This free-running wheel guides a duplex chain 08B-2 off a water pipe at the back of a crawling saw carriage, and also carries a separate disc that rolls on the pipe at its own speed. All sizes run outward from the side plate's face: the disc's bush, bore 56 mm, takes 0.5 to 10 mm and is pressed with up to 4.3 kN; the chain's rows are centred at 22.6 and 36.5 mm, 13.92 apart, and pull with up to 4.5 kN; the wheel turns on a fixed 25 mm sleeve from 0 to 33 mm, closed by a washer with a 19 mm boss and, from 35.5 to 38 mm, a 31 mm flange. The pipe lies 57.5 mm from the axis with the chain flat on it, its pitch line 5.9 mm higher, and 400 wheels a year must stand mud.

The chain's pitch line on the pipe is 57.5 - 5.9 = 51.6 mm from the axis, and the sprocket has to stay inside that. Twenty-four teeth give a pitch radius of 48.7 mm; 26 would give 52.7 and squeeze the chain onto the pipe.

The wheel is turned from C45 and its teeth are milled, then induction hardened. A 55.9 mm journal on the inboard side carries the disc, and the shoulder at 10.2 mm keeps the disc beside the plate. The 28 mm bore takes a composite bush 30 mm long, which sees a mean of at most 8,800 / (25 x 30) = 12 MPa. Bore and journal are ground in one holding, so disc and sprocket run true to each other.

A lip of 25.6 mm bore outside the bush meets the washer's flange and keeps the wheel on. A ring-shaped recess between hub and rim saves mass; two 6 mm holes in its floor take a peg spanner.

CAD program (build123d, mm):

```python
"""Rear wheel. z runs outward along its axis from the carriage's middle; the side plate's face lies at z = 110."""

import math
from build123d import *

PLATE_T = 8
BUSH_BORE = 56
RUN = 0.05
CHAIN_PITCH, SEAT_R, SEAT_ANGLE, ROW_PITCH, ROW_W = 12.7, 4.35, 128, 13.92, 7
TIP_W, TIP_TAPER = 4.2, 4.5
SPROCKET_OUT = 150
WHEEL_TEETH, WHEEL_TIP_D, WHEEL_NECK_D = 24, 103, 84
DISC_IN = 112
WHEEL_IN, WHEEL_SHOULDER = 111.5, DISC_IN + PLATE_T + 0.2
RECESS_D, RECESS_FLOOR, HUB_D, HUB_OUT = 72, 134, 42, 148
PEG_R, PEG_TURN, PEG_D, PEG_DEPTH = 28, 67.5, 6, 8  # holes for a peg spanner
WHEEL_SEAT = 30
WHEEL_SEAT_TO = 138.5
WHEEL_WEB = 142
WHEEL_CLAMP = 145
REAR_BUSH = (25, 28, 30)
END_WASHER_D = 31
KEYS = {8: (7, 4, 3.3), 10: (8, 5, 3.3), 12: (8, 5, 3.3)}  # DIN 6885 by width: height, depth in the shaft, depth in the hub
SHARP = 0
HEAD = (Align.CENTER, Align.CENTER, Align.MAX)


def polar(radius, angle, centre=(0, 0)):
    return centre[0] + radius * math.cos(math.radians(angle)), centre[1] + radius * math.sin(math.radians(angle))


def circle_of(radius, count=4, start=45, centre=(0, 0)):
    return [polar(radius, start + 360 * k / count, centre) for k in range(count)]


def steps(start, *runs):
    """Corners (radius, z, chamfer) of a stepped round face. A run is (diameter, where it ends) or (diameter, end, chamfer)."""
    corners = []
    for k, (d, end, *edge) in enumerate(runs):
        sharp = [0 <= n < len(runs) and runs[n][2:] == (SHARP,) for n in (k - 1, k + 1)]
        corners += [(d / 2, z, 0 if bare else edge[0] if edge else 0.5) for z, bare in zip((start, end), sharp)]
        start = end
    return corners


def profile(outside, inside=()):
    """The half section of a turned piece as (radius, z), with its outer corners chamfered."""
    inside = list(inside)
    if not inside or inside[0][1] != outside[0][1]:
        inside.insert(0, (0, outside[0][1], 0))
    if inside[-1][1] != outside[-1][1]:
        inside.append((0, outside[-1][1], 0))
    corners, points = outside + inside[::-1], []
    corners = [c for c, before in zip(corners, corners[-1:] + corners) if c[:2] != before[:2]]
    for before, (r, z, edge), after in zip(corners[-1:] + corners, corners, corners[1:] + corners[:1]):
        a, b = Vector(before[0] - r, before[1] - z), Vector(after[0] - r, after[1] - z)
        if edge and r > 0 and abs(a.dot(b)) < 1e-9 and a.cross(b).Z < 0:
            edge = min(edge, round(0.3 * min(a.length, b.length) + 0.6 * (edge > 0.5), 1))
            points += [(r + v.X * edge / v.length, z + v.Y * edge / v.length) for v in (a, b)][:2 if edge else 1]
        else:
            points.append((r, z))
    return points


def half_section(points):
    with BuildSketch(Plane.XZ) as section:
        Polygon(*points, align=None)
    return section.sketch


def keyway_top(bore, width):
    return bore / 2 + KEYS[width][2]


def hub_keyway(bore, width, start, end):
    with Locations((0, 0, start)):
        Box(keyway_top(bore, width), width, end - start, align=(Align.MIN, Align.CENTER, Align.MIN), mode=Mode.SUBTRACT)


def sprocket_rows(tip_d, neck_d):
    """The blank of two rows of teeth, tapered to their tips."""
    corners, shoulder, taper = [], tip_d / 2 - TIP_TAPER, (ROW_W - TIP_W) / 2
    for end in (SPROCKET_OUT - ROW_PITCH, SPROCKET_OUT):
        start = end - ROW_W
        corners += [(neck_d / 2, start, 0), (shoulder, start, 0), (tip_d / 2, start + taper, 0), (tip_d / 2, end - taper, 0), (shoulder, end, 0), (neck_d / 2, end, 0)]
    return corners[:-1]


def chain_radius(teeth):
    return CHAIN_PITCH / 2 / math.sin(math.pi / teeth)


def roller_gap(teeth):
    """One gap on +x: the flank's outer end, the end of the seat, and the seat's bottom."""
    seat = polar(SEAT_R, 180 - SEAT_ANGLE / 2, (chain_radius(teeth), 0))
    return polar(5.5, 90 - SEAT_ANGLE / 2, seat), seat, (chain_radius(teeth) - SEAT_R, 0)


def roller_gaps(teeth):
    tip, seat, bottom = roller_gap(teeth)
    with BuildSketch() as gap:
        with BuildLine():
            ThreePointArc(seat, bottom, (seat[0], -seat[1]))
            Polyline(seat, tip, (tip[0] + 3, 0), (tip[0], -tip[1]), (seat[0], -seat[1]))
        make_face()
    with BuildSketch(Plane.XY.offset(SPROCKET_OUT)) as gaps:
        with PolarLocations(0, teeth, 180 / teeth):
            add(gap.sketch)
    return gaps.sketch


WHEEL_RIM = steps(WHEEL_IN, (BUSH_BORE - 2 * RUN, WHEEL_SHOULDER), (WHEEL_NECK_D, WHEEL_SHOULDER))[:3] + sprocket_rows(WHEEL_TIP_D, WHEEL_NECK_D)
WHEEL_MOUTH = (END_WASHER_D + 1, HUB_OUT), (RECESS_D, SPROCKET_OUT)
REAR_WHEEL = profile(WHEEL_RIM, steps(WHEEL_IN, (REAR_BUSH[1], WHEEL_WEB), (REAR_BUSH[0] + 0.6, WHEEL_CLAMP, 0.2), *WHEEL_MOUTH))
PEG_HOLES = circle_of(PEG_R, 2, PEG_TURN)
WHEEL_KEY = (WHEEL_SEAT, 8, 126.5, 25)


def bore(places, d, depth):
    with Locations(*places):
        Cylinder(d / 2, depth, align=HEAD, mode=Mode.SUBTRACT)


points = REAR_WHEEL
keyed = False

with BuildPart() as piece:
    revolve(half_section(points), Axis.Z)
    with BuildSketch(Plane.XY.offset(RECESS_FLOOR)):
        Circle(RECESS_D / 2)
        Circle(HUB_D / 2, mode=Mode.SUBTRACT)
    extrude(amount=HUB_OUT - RECESS_FLOOR, mode=Mode.SUBTRACT)
    extrude(roller_gaps(WHEEL_TEETH), amount=-(ROW_PITCH + ROW_W + 1), mode=Mode.SUBTRACT)
    bore([(*at, RECESS_FLOOR) for at in PEG_HOLES], PEG_D, PEG_DEPTH)
    if keyed:
        hub_keyway(*WHEEL_KEY[:2], WHEEL_IN, WHEEL_SEAT_TO)

result = piece.part
```
